Post that carries a small solar cell above a toy, so that a child can aim it at the sun. Millimetres; z up from 0.5 above the hull's top round the post, y forward.
- Hull, from its top at z = -0.5 down: a recess 8.5 across, 0.5 deep; a bore of 4.05 tapering by 0.15 over 8.2; then 3.8 for 6, open below. Under the recess, in front, lies a half-round pocket, radius 3.95, 2.1 deep, straight edge at y = -0.9. Swivel must end there at ±90°.
- Cell carrier: a block that tilts about x at y = -4, z = 16.5. Cheeks 3.6 apart, which reach 2.2 below the pivot, with 1.65 holes, each reached by a groove from below whose floor is 2.25 from the middle. Its roof lies 2.4 above the pivot, from 2.6 behind to 7.2 ahead, and must meet this part at ±30°.
- The carrier weighs 3 g, centred less than 10 above the pivot, and must stay as set.
- Sideways push: 3 N at up to z = 31.
- Both joints made and undone by hand.

Both joints need spring as well as strength, and ABS moulded in one piece gives both.

Below the collar a tapered shank fills the 8.2 mm bore and bears the side load: 3 N x 34 mm = 102 N·mm over about 6 mm³, or 17 MPa. Two prongs beyond it press in the 3.8 mm hole for friction, and their barbs catch below. A key 1.8 mm wide swings in the pocket and meets its straight edge at 90 degrees.

The stem narrows to a 3.4 mm neck, which sees about 16 MPa. Above it the head is slit into two leaves 1 mm thick. Each has a 1.6 mm trunnion that reaches 2.6 mm from the middle, so it snaps 0.35 mm past the groove's floor into its hole. Two small pimples beside each trunnion press on the cheek and hold the tilt. The head's shoulders are cut to meet the roof at 30 degrees each way.

The tilt joint snaps on by hand and comes off with a firm pull. Each trunnion is bevelled above, where the cheek rides over it. With that bevel only, a pull would meet a square edge 0.35 mm deep, and the cheeks cover the leaves where they would have to be pinched. So each trunnion's end also has a chamfer of 0.35 mm at 45° right round, which starts 2.25 mm out; a flat bevel below would still catch at mid-height in the round hole. Each leaf must then bend in by 0.35 mm, which takes about 10 N at roughly 30 N/mm. At 45° and a friction of 0.3, a firm pull of 2 x 10 N x 1.3 / 0.7 = 37 N frees the carrier. The sideways push doesn't: at the rear stop, 3 N at z = 31 levers the carrier up with 3 N x 14.5 mm / 2.5 mm = 17 N, or 19 N with the push's own share. The neck feels the firm pull more than the push. Straight up, 37 N x 4 mm = 148 N·mm over about 3.8 mm³ gives 39 MPa, or 44 MPa with the pull's own share, which is about where ABS yields. So the carrier should be tilted some 20 degrees back, front up, and pulled off square to its roof: the pull then passes 2.1 mm from the neck's middle, and the neck sees about 25 MPa. Stiffness and friction are estimates, so the pull must be measured on the first mouldings, and the neck checked for a lasting bend after a pull straight up.

Blind cores from both ends thin the walls, to about 1.1 mm in the neck and 1.2 mm in the shank; two slides form them. The stem below the neck keeps 2.1 mm, and may show some sink.

CAD program (build123d, mm):

```python
"""Mast. The knuckle is the cell carrier's tilting block."""

import math
from build123d import *

DRAFT = 1
PLAY = 0.15  # of running and sliding fits
CLOSE_PLAY = 0.05  # of the shanks and trunnions that are turned by hand
SHANK_L, SHANK_TAPER = 8.2, 0.15  # the unslit part of a turning peg, which bears its side loads
PRELOAD, SLIT_W = 0.3, 1.4  # two prongs are moulded so much wider than they sit, and give a hand joint its friction
PRONG_L, PRONG_FLAT, PRONG_PAD_L, BARB, BARB_LAND, BARB_L = 6, 0.8, 1, 0.45, 0.3, 1.4
COLLAR_D, COLLAR_H, COLLAR_BLEND = 8.2, 1, 0.6
MAST_D, MAST_NECK_D, MAST_BLEND = 5.2, 3.4, 4
MAST_SHOULDER, MAST_NECK, MAST_HEAD = 7, 10, 11.6
MAST_PEG_D, MAST_PRONG_D = 4, 3.8
PEG_CORE, STEM_CORE = (1.5, -0.5), (1, 1)  # diameter and height of the blind ends of the holes that thin its walls
MAST_TIP = -COLLAR_H - SHANK_L - PRONG_L - BARB_L
KEY_W, KEY_R, KEY_H = 1.8, 3.8, 2  # a key under the collar ends the swivel
HEAD_W = 3.4
LEAF_ROOT, LEAF_GAP, LEAF_BLEND = 12.6, 1.4, 0.5  # the head is slit into two leaves, which spring against the knuckle
PIMPLE_D, PIMPLE_R = 0.9, 1.7  # each leaf bears on two pimples, before and behind the pivot
PIMPLE_PRELOADS = {1: 0.1, -1: 0.16}  # the leaf is softer behind, so that both press alike
PIVOT_Y, PIVOT_Z = -4, 16.5
PIVOT_D = 1.6
TRUNNION_X, GUIDE_X = 2.6, 2.25  # a trunnion's end, and the floor of the groove that it slides up to snap into its hole
TILT = 30
STOP_GAP, STOP_FRONT, STOP_REAR = 2.4, 6.2, 2.5  # from the pivot to the knuckle's roof, and along it
KNUCKLE_FRONT = 7.2
UP = (Align.CENTER, Align.CENTER, Align.MIN)
STANDING = (Align.CENTER, Align.MIN)


def downward(x=0, y=0, z=0):
    return Location((x, y, z), (180, 0, 0))


def along_x(x=0, y=0, z=0, side=1):
    return Location((x, y, z), (0, side * 90, 0))


def turning_peg(shank_d, hole_d):
    """A long tapered shank on z = 0, and two prongs beyond it. Their pads press in the hole's end, and their barbs catch behind it until they are pinched."""
    stem, pad_r, barb_r = hole_d / 2 - CLOSE_PLAY, (hole_d + PRELOAD) / 2, hole_d / 2 + BARB
    ledge = PRONG_L + 0.1
    with BuildPart() as part:
        with BuildSketch(Plane.XZ), Locations((0, SHANK_L)):
            Polygon((0, 0), (stem, 0), (stem, PRONG_L - 1.5 * PRONG_PAD_L), (pad_r, PRONG_L - PRONG_PAD_L), (pad_r, ledge), (barb_r, ledge),
                    (barb_r, ledge + BARB_LAND), (stem - 0.1, PRONG_L + BARB_L), (0, PRONG_L + BARB_L), align=None)
        revolve(axis=Axis.Z)
        Box(hole_d - 2 * PRONG_FLAT, 2 * hole_d, 2 * (SHANK_L + PRONG_L), align=UP, mode=Mode.INTERSECT)
        with BuildSketch(Plane.YZ), Locations((0, SHANK_L + PRONG_L)):
            SlotOverall(2 * PRONG_L - 0.2, SLIT_W, rotation=90)
        extrude(amount=hole_d, both=True, mode=Mode.SUBTRACT)
        Cone(shank_d / 2, (shank_d - SHANK_TAPER) / 2, SHANK_L, align=UP)
    return part.part


def on_stop(angle, along):
    """A point of the knuckle's roof when it is tilted by that angle."""
    a = math.radians(angle)
    return PIVOT_Y + along * math.cos(a) - STOP_GAP * math.sin(a), PIVOT_Z + along * math.sin(a) + STOP_GAP * math.cos(a)


def mast_core(d, end, mouth):
    # a drafted hole on the mast's axis
    with BuildPart() as part:
        with BuildSketch(Plane.XZ):
            Polygon((0, end), (d / 2, end), (d / 2 + abs(mouth - end) * math.tan(math.radians(0.6 * DRAFT)), mouth), (0, mouth), align=None)
        revolve(axis=Axis.Z)
    return part.part


def head_slit():
    # the gap between the head's leaves, and the stem's core below it
    with BuildPart() as part:
        with BuildSketch(Plane.XZ) as gap, Locations((0, LEAF_ROOT)):
            Trapezoid(LEAF_GAP, PIVOT_Z + STOP_GAP + 1 - LEAF_ROOT, 90 + 0.6 * DRAFT, align=STANDING)
            fillet(gap.vertices().group_by(Axis.Y)[0], LEAF_BLEND)
        extrude(amount=KNUCKLE_FRONT + 1, both=True)
        add(mast_core(*STEM_CORE, LEAF_ROOT + LEAF_BLEND))
    return part.part


def trunnions():
    """One outside each leaf, between its pimples. Its end is bevelled above, where the knuckle's cheek rides over it, and chamfered right round, so that a pull frees it."""
    r = PIVOT_D / 2
    with BuildPart() as part:
        with Locations(along_x(HEAD_W / 2)):
            Cylinder(r, TRUNNION_X - HEAD_W / 2, align=UP)
        chamfer(part.edges().sort_by(Axis.X)[-1], TRUNNION_X - GUIDE_X)
        with BuildSketch(Plane.XZ):
            Polygon((TRUNNION_X, 0), (TRUNNION_X, r), (GUIDE_X - 0.1, r), align=None)
        extrude(amount=r, both=True, mode=Mode.SUBTRACT)
        for side, preload in PIMPLE_PRELOADS.items():
            with Locations(along_x(HEAD_W / 2, side * PIMPLE_R)):
                Cone(PIMPLE_D / 2, PIMPLE_D / 4, PLAY / 2 + preload, align=UP)
        mirror(about=Plane.YZ)
    return part.part


with BuildPart() as part:
    with BuildSketch(Plane.XZ) as stem:
        Polygon((0, -COLLAR_H), (COLLAR_D / 2, -COLLAR_H), (COLLAR_D / 2, 0), (MAST_D / 2, 0), (MAST_D / 2, MAST_SHOULDER), (MAST_NECK_D / 2, MAST_NECK),
                (MAST_NECK_D / 2, MAST_HEAD + 0.5), (0, MAST_HEAD + 0.5), align=None)
        fillet(stem.vertices().filter_by_position(Axis.Y, MAST_SHOULDER, MAST_NECK), MAST_BLEND)
        fillet(stem.vertices().filter_by_position(Axis.Y, -0.1, 0.1), COLLAR_BLEND)
    revolve(axis=Axis.Z)
    with Locations(downward(z=-COLLAR_H)):
        add(turning_peg(MAST_PEG_D, MAST_PRONG_D))
    with BuildSketch(Plane.XY.offset(-COLLAR_H)):
        Circle(KEY_R)
        Rectangle(KEY_W, KEY_R, align=STANDING, mode=Mode.INTERSECT)
    extrude(amount=-KEY_H)
    # head: a tongue whose two shoulders end the tilt
    with BuildSketch(Plane.YZ):
        Polygon((MAST_D / 2, MAST_HEAD), on_stop(-TILT, STOP_FRONT), on_stop(-TILT, 1), (PIVOT_Y, PIVOT_Z), on_stop(TILT, -0.6),
                on_stop(TILT, -STOP_REAR), (PIVOT_Y - PIMPLE_R - 0.5, PIVOT_Z - 1), (-MAST_D / 2, MAST_HEAD), align=None)
        with Locations((PIVOT_Y, PIVOT_Z)):
            Circle(STOP_GAP - 0.4)
    extrude(amount=HEAD_W / 2, both=True)
    with Locations((0, PIVOT_Y, PIVOT_Z)):
        add(trunnions())
    add([head_slit(), mast_core(*PEG_CORE, MAST_TIP)], mode=Mode.SUBTRACT)

result = part.part
```
